A 200 V motor coil of 66 turns, 0.25 mm over the enamel and in seven layers, is wound round a stack of steel sheets, and this part carries the wire across the stack's front end. Measured from the motor's axis, the tooth is 3.2 mm wide from radius 13.5 to 16.4, with a shoe inward to a 12.7 mm bore radius, a back outward to 18.1 and a 1 mm hole at 17.1; twelve such teeth close into a ring after winding, with 0.9 mm between shoes, and resin then fills the spaces. Slot paper along the tooth must lap this part by 1.3 mm, there is 4.6 mm of room in front of the steel, the winding may reach 130 °C, and 360,000 pieces are needed a year.

The wire needs a rounded bridge with a fence on either side. I mould it in PBT-GF30 V0, which insulates and stands the heat. All of it but the peg rises from the face that lies on the steel, so a two-plate mould parted there is enough for 360,000 a year.

The bridge is 1.6 mm thick with 0.3 mm radii on its top edges. That leaves 1.3 mm of straight side, just what the slot paper laps. Seven layers add 1.75 mm, so the wire reaches 3.35 mm, and both fences are 3.4 mm high.

The inner fence follows the steel shoe, so it adds nothing to the slot's mouth. The outer one stops 0.4 mm short of each joint; neighbours stay 0.8 mm apart when the ring closes, and resin can enter. A 0.8 mm peg, 1.5 mm long, drops into the 1 mm hole and places the piece until the wire holds it.

The model, in CadQuery:

```python
"""Front insulator. Carries the coil's head clear of the tooth's end, between a lip and a wall. The rear one has the coil's two pins, and the link board lies on it."""

import math
import cadquery as cq

MOULDED_PLAY = 0.2  # where a moulded piece is located
TEETH = 12
CORE_BORE = 25.4
TOOTH_W = 3.2
TIP_R = 13.5
YOKE_R = 16.4
SLOT_GAP = 0.9
PEG_D, PEG_L, PEG_R = 1, 1.5, 17.1  # pegs of the insulators; their hole lies well back, so the flux has room to leave the tooth
CHEEK_T, CHEEK_R, HEAD_H, WALL_R, WALL_SHORT = 1.6, 0.3, 3.4, 18, 0.4  # insulator: its cheek under the coil's head, and its wall
HALF_TOOTH = 180 / TEETH


def on_joint(radius, side=1, short=0):
    """A corner of a tooth about +x: so far out along it, and so far short of its joint with the next tooth."""
    half = math.radians(HALF_TOOTH)
    return radius, side * (radius * math.tan(half) - short / math.cos(half))


def tooth_shoe(height):
    """What lies between the bore and the coil."""
    corners = [on_joint(radius, side, SLOT_GAP / 2) for radius, side in ((TIP_R, -1), (TIP_R, 1), (TIP_R / 2, 1), (TIP_R / 2, -1))]
    bore = cq.Workplane("XY").circle(CORE_BORE / 2).extrude(height)
    return cq.Workplane("XY").polyline(corners).close().extrude(height).cut(bore)


def tooth_back(height, outside, short=0):
    """A tooth's share of the ring behind the coils."""
    corners = [on_joint(radius, side, short) for radius, side in ((outside, -1), (outside, 1), (YOKE_R, 1), (YOKE_R, -1))]
    return cq.Workplane("XY").polyline(corners).close().extrude(height)


insulator = (
    cq.Workplane("XY", origin=(TIP_R, 0, 0))
    .box(YOKE_R - TIP_R, TOOTH_W, CHEEK_T, centered=(False, True, False))
    .edges("|X and >Z")
    .fillet(CHEEK_R)
    .union(tooth_shoe(HEAD_H))
    .union(tooth_back(HEAD_H, WALL_R, WALL_SHORT))
)
peg = cq.Workplane("XY").center(PEG_R, 0).circle((PEG_D - MOULDED_PLAY) / 2).extrude(-PEG_L)

result = insulator.union(peg)
```
